This piece closes the output end of a 60 mm stepper motor, carries its front bearing and bolts the motor to the machine. Heights run from the joint face on the stator toward the machine.

- Stator: 60 mm square, with a 10 mm square cut from each corner; bore 35 mm, to JS6. The bearing seat must sit within a 0.02 mm zone about the axis of the spigot that enters this bore.
- Bearing 26 × 8 mm, from -0.3 to 7.7; a spring washer and shim fill up to 9.6. The inner ring, 15.1 mm across, must turn freely.
- Shaft 8 mm.
- Coil ends: an octagonal ring, 53.6 mm across flats, 37.6 mm inside, 7.2 mm high.
- Machine: face at 12, bore 36 mm and 2 mm deep, four M4 screws on a 50 mm square, driven from the stator's side.
- Four M3 screws at (16.5, 26) and its quarter turns clamp the motor. Their heads, 5.6 × 2.4 mm, stay below the machine face.
- Loads: 102 N radial at the bearing, 3 N m.
- 20,000 a year; dry, dusty workshop.

The bearing's position decides the making. A casting alone can't hold 0.02 mm, so the bell is die-cast in A380 with 0.5 mm of stock, and joint face, 35 mm spigot and 26.01 mm seat are turned together. The spigot enters the stator's bore by 1.5 mm, in a JS6/js6 fit whose play can set the bell up to 0.008 mm further off centre.

The seat is 9.6 mm deep from the joint face, with a cast relief 0.6 mm deep in its floor. The shaft passes a 9 mm hole.

Round the bearing hub, an octagonal room 7.5 mm deep leaves 0.3 mm above the coil ends. Cast walls have 1 degree of draft outside and 2 inside.

The flange is 6 mm thick. Behind it the body follows the stator's cut corners, so a key reaches the M4 screws. Flange face and 36 mm pilot, 1.6 mm high, are turned from the other side. Pockets 3 mm deep sink the M3 heads 0.6 mm below the face and open to the flange's edge.

CAD program (CadQuery, mm):

```python
"""Front bell."""

import math
import cadquery as cq

FRAME = 60
SIDE = 40  # flat side between two channels
CHANNEL_R = 5
SIDE_R = 3
DRAFT = 1  # outside of the die castings
CORE_DRAFT = 2  # their inside
CAST_R = 0.6  # in their inside corners
STOCK = 0.5  # on cast faces that are turned
SCREW_ACROSS, SCREW_OUT = 16.5, 26  # the M3 screws that clamp the motor
M3_CLEAR = 3.4
FLANGE_T = 6
FLANGE_R = 4
HOLE_SQUARE = 50
MOUNT_D = 5
PILOT_D, PILOT_H = 36, 1.6
PILOT_DISH_D, PILOT_DISH = 30, 1
HEAD_POCKET_W, HEAD_POCKET = 7, 3  # notches the flange's edge
BORE = 35
POLES = 8
BELL_L = 12
SPIGOT_D, SPIGOT_H = BORE, 1.5  # centres the bell in the stator's bore by a transition fit, JS6/js6
HUB_D = 36
ROOM, ROOM_R = 27.2, 3  # octagonal room for the coil ends
FRONT_ROOM_DEPTH = 7.5
SEAT_DEPTH = 9.6  # joint face to the floor of the bearing seat
RELIEF_D, RELIEF = 20, 0.6  # clears the inner ring
FRONT_HOLE = 9
LEAD_IN = 0.3
BEARING_D = 26
SEAT_D = BEARING_D + 0.01


def turned(x, y, degrees):
    c, s = math.cos(math.radians(degrees)), math.sin(math.radians(degrees))
    return x * c - y * s, x * s + y * c


def four_times(x, y):
    return [turned(x, y, 90 * k) for k in range(4)]


def lean(height, degrees=DRAFT):
    """How far a drafted face leans over that height."""
    return height * math.tan(math.radians(degrees))


TIE_SCREWS = four_times(-SCREW_ACROSS, SCREW_OUT)
FRONT_TIE_SCREWS = [(x, -y) for x, y in TIE_SCREWS]  # TIE_SCREWS are as seen from the motor's other end
MOUNT_HOLES = four_times(HOLE_SQUARE / 2, HOLE_SQUARE / 2)
POLE_ANGLES = [360 / POLES * k for k in range(POLES)]
HALF_POLE = 180 / POLES
SLOT_ANGLES = [a + HALF_POLE for a in POLE_ANGLES]
FRAME_CORNERS = [(*turned(x, y, 90 * k), r) for k in range(4) for x, y, r in
                 ((FRAME / 2, SIDE / 2, SIDE_R), (SIDE / 2, SIDE / 2, CHANNEL_R), (SIDE / 2, FRAME / 2, SIDE_R))]


def rounded(corners):
    """A polygon from (x, y, radius) corners."""
    points = [(x, y) for x, y, r in corners]
    outline = cq.Sketch().polygon(points + points[:1])
    for x, y, r in corners:
        if r:
            outline = outline.reset().vertices(cq.selectors.NearestToPointSelector((x, y, 0))).fillet(r)
    return outline.reset()


def octagon(apothem, radius=0):
    reach = apothem / math.cos(math.radians(HALF_POLE))
    return rounded([(*turned(reach, 0, a), radius) for a in SLOT_ANGLES])


def drafted(outline, start, height, degrees=DRAFT):
    """An outline extruded up or down from z = start, its walls leaning in by the draft."""
    return cq.Workplane("XY", origin=(0, 0, start)).placeSketch(outline).extrude(height, taper=degrees)


def add_bearing_hub(bell, room_depth):
    """Cores out the room for the coil ends and raises the hub with its cored bearing seat."""
    top = -SPIGOT_H - STOCK
    root, seat, floor = HUB_D / 2 + lean(room_depth - top, CORE_DRAFT), (BEARING_D - STOCK) / 2, SEAT_DEPTH - STOCK
    hub = rounded([(0, top, 0), (HUB_D / 2, top, 0), (root, room_depth, CAST_R), (root + 2, room_depth, 0), (root + 2, room_depth + 1, 0),
                   (0, room_depth + 1, 0)])
    core = rounded([(0, top, 0), (seat, top, 0), (seat - lean(floor - top, CORE_DRAFT), floor, CAST_R), (RELIEF_D / 2, floor, 0),
                    (RELIEF_D / 2 - lean(RELIEF + STOCK, 20), SEAT_DEPTH + RELIEF, CAST_R), (0, SEAT_DEPTH + RELIEF, 0)])
    room = drafted(octagon(ROOM, ROOM_R), -STOCK, room_depth + STOCK, CORE_DRAFT).faces(">Z").edges().fillet(CAST_R)
    return (
        bell.cut(room)
        .union(cq.Workplane("XZ").placeSketch(hub).revolve(360, (0, 0, 0), (0, 1, 0)))
        .cut(cq.Workplane("XZ").placeSketch(core).revolve(360, (0, 0, 0), (0, 1, 0)))
    )


def bell_lathe_cut(hole):
    """What the lathe takes off the inner side of a bell: joint face, spigot, bearing seat and shaft hole."""
    top, spigot, seat = -SPIGOT_H, SPIGOT_D / 2, SEAT_D / 2
    return (
        cq.Workplane("XZ")
        .polyline([(0, top - 2), (FRAME, top - 2), (FRAME, 0), (spigot, 0), (spigot, top + LEAD_IN), (spigot - LEAD_IN, top),
                   (seat + LEAD_IN, top), (seat, top + LEAD_IN), (seat, SEAT_DEPTH), (hole / 2, SEAT_DEPTH),
                   (hole / 2, 2 * BELL_L), (0, 2 * BELL_L)])
        .close()
        .revolve(360, (0, 0, 0), (0, 1, 0))
    )


def head_pocket():
    """For the head of a tie screw, open to the flange's edge."""
    return (
        cq.Workplane("XY", origin=(0, 0, BELL_L + STOCK))
        .center(SCREW_ACROSS, SCREW_OUT + HEAD_POCKET_W / 2)
        .slot2D(2 * HEAD_POCKET_W, HEAD_POCKET_W, 90)
        .extrude(-HEAD_POCKET - STOCK, taper=CORE_DRAFT)
        .faces("<Z").edges().fillet(0.5)
    )


def cast_front_bell():
    parting = BELL_L + STOCK
    flange = cq.Sketch().rect(FRAME, FRAME).vertices().fillet(FLANGE_R).reset()
    pilot = cq.Solid.makeCone(PILOT_D / 2 + STOCK, PILOT_D / 2 + STOCK - lean(PILOT_H, CORE_DRAFT), PILOT_H,
                              cq.Vector(0, 0, parting))
    dish = cq.Solid.makeCone(PILOT_DISH_D / 2, PILOT_DISH_D / 2 + lean(PILOT_DISH + STOCK, 15), PILOT_DISH + STOCK,
                             cq.Vector(0, 0, BELL_L + PILOT_H - PILOT_DISH))
    bell = (
        drafted(flange, parting, -FLANGE_T - STOCK)
        .union(drafted(rounded(FRAME_CORNERS), parting, -BELL_L - 2 * STOCK))
        .union(cq.Workplane(obj=pilot))
        .cut(cq.Workplane(obj=dish))
    )
    bell = add_bearing_hub(bell, FRONT_ROOM_DEPTH)
    for k in range(4):
        bell = bell.cut(head_pocket().rotate((0, 0, 0), (0, 0, 1), 90 * k))
    return bell


# flange face and pilot
pilot, top = PILOT_D / 2, BELL_L + PILOT_H
face_cut = (
    cq.Workplane("XZ")
    .polyline([(0, top), (pilot - LEAD_IN, top), (pilot, top - LEAD_IN), (pilot, BELL_L), (FRAME, BELL_L),
               (FRAME, top + 2), (0, top + 2)])
    .close()
    .revolve(360, (0, 0, 0), (0, 1, 0))
)

result = (
    cast_front_bell()
    .cut(bell_lathe_cut(FRONT_HOLE))
    .cut(face_cut)
    .copyWorkplane(cq.Workplane("XY", origin=(0, 0, top)))
    .pushPoints(MOUNT_HOLES)
    .hole(MOUNT_D)
    .pushPoints(FRONT_TIE_SCREWS)
    .hole(M3_CLEAR)
)
```
